This length of air tube bends one segment of a finger in an exercise glove, and its air space runs on at both ends, 13.6 mm apart, into further lengths of the same tube. Two rings 15 mm apart hold it in 11.6 mm bores, 14 mm above the skin line about which the finger bends; they are 7 mm wide below and 6 mm at the top, and the next finger's tube begins 20 mm away. It must follow 45° of curl, or 48° on the little finger, and pack when bent back 12°, which leaves 7.1 mm between the ring tops; at +100 kPa it must give 0.12 N m beyond its own stiffness, it must bear +150 and -80 kPa, and 420,000 such lengths are needed a year.

At 48° the rings stand 15 + 14 × 0.838 = 27 mm apart, so the folds must span 20 mm. Four folds from 11.6 to 18 mm across have eight flanks of 3.2 mm, 26 mm in all. Packed, their four 1.7 mm rims take 6.8 of the 7.1 mm.

The effective diameter is 14.25 mm, which gives 16 N and 0.223 N m at 100 kPa. Stiff polyethylene would use all of that up, so the grade is an ultra-low-density olefin elastomer of 80 Shore A and 25 MPa. I estimate that it takes 0.07 N m.

A core's 17 mm crests would have to be dragged out through 10 mm necks, so the whole tube is blown in one piece. The wall is 0.8 mm at the necks, 0.6 at the roots and 0.5 at the crests. At 150 kPa the flanks bend with about 2.5 MPa. The folds are moulded at a pitch of 2.4 mm, a little longer than their room, and press lightly on the rings. Fatigue at the roots is still to be tested.

The model, in FreeCAD:

```python
"""Bellows."""

import math
import FreeCAD as App
import Part
from FreeCAD import Vector

CREST_D, ROOT_D, FOLDS = 18, 11.6, 4
NECK_WALL, ROOT_WALL, CREST_WALL, WALL_RAMP = 0.8, 0.6, 0.5, 1  # as blown from a programmed parison
RIM_R, GROOVE_R = 0.85, 0.25  # of a fold's crest and root, on the mould's side; where the folds meet, a digit can open no further
PITCH = 15
FOLD_PITCH = 2.4  # the folds are drawn free, as moulded, and not packed; a vented digit rests about straight
HIDDEN_CUT = 0.7  # the drawn lengths of a tube end this far from a band's middle
BORE_D = ROOT_D - 2 * NECK_WALL


def rounded(corners):
    """A closed line through corners (x, y) or (x, y, radius)."""
    spots, edges, ends = [Vector(c[0], c[1], 0) for c in corners], [], []
    for k, (corner, at) in enumerate(zip(corners, spots)):
        if len(corner) < 3:
            ends.append([at, at, at, at])
            continue
        back, on = (spots[k - 1] - at).normalize(), (spots[(k + 1) % len(spots)] - at).normalize()
        half, radius = back.getAngle(on) / 2, corner[2]
        inward = (back + on).normalize()
        first, last = at + back * (radius / math.tan(half)), at + on * (radius / math.tan(half))
        middle = at + inward * (radius * (1 / math.sin(half) - 1))
        centre = at + inward * (radius / math.sin(half))
        if ends and (ends[-1][3] - centre).Length < 1e-6:  # two quarter turns about one centre are one arc
            ends[-1][1:3] = [first, last]
        else:
            ends.append([first, middle, last, centre])
    for a, b in zip(ends, ends[1:] + ends[:1]):
        if (a[2] - a[0]).Length > 1e-6:
            edges.append(Part.Arc(a[0], a[1], a[2]).toShape())
        if (b[0] - a[2]).Length > 1e-6:
            edges.append(Part.LineSegment(a[2], b[0]).toShape())
    return Part.Wire(edges)


def turned(profile):
    """A body of revolution from its (radius, station) profile, about y."""
    return Part.Face(rounded(profile)).revolve(Vector(0, 0, 0), Vector(0, 1, 0), 360)


def fold_line(middle=0, root_wall=0, crest_wall=0):
    """The profile of the group of folds about that station: the tube's outer face, or with its walls the inner one."""
    rim, groove, line = RIM_R - crest_wall, GROOVE_R + root_wall, []
    for k in range(FOLDS):
        crest = middle + (k - (FOLDS - 1) / 2) * FOLD_PITCH
        for side in (-1, 1):
            line += [(ROOT_D / 2 - root_wall, crest + side * (FOLD_PITCH / 2 - groove), groove), (CREST_D / 2 - crest_wall, crest + side * rim, rim)][::-side]
    return line


pitch = PITCH
start = HIDDEN_CUT - pitch / 2
end = pitch / 2 - HIDDEN_CUT

half, root, bore = FOLDS * FOLD_PITCH / 2, ROOT_D / 2 - ROOT_WALL, BORE_D / 2
outside = [(ROOT_D / 2, start), *fold_line(), (ROOT_D / 2, end)]
inside = [(bore, start), (bore, -half - WALL_RAMP), (root, -half), *fold_line(0, ROOT_WALL, CREST_WALL), (root, half), (bore, half + WALL_RAMP), (bore, end)]

result = turned(outside + inside[::-1])
Part.show(result)
```
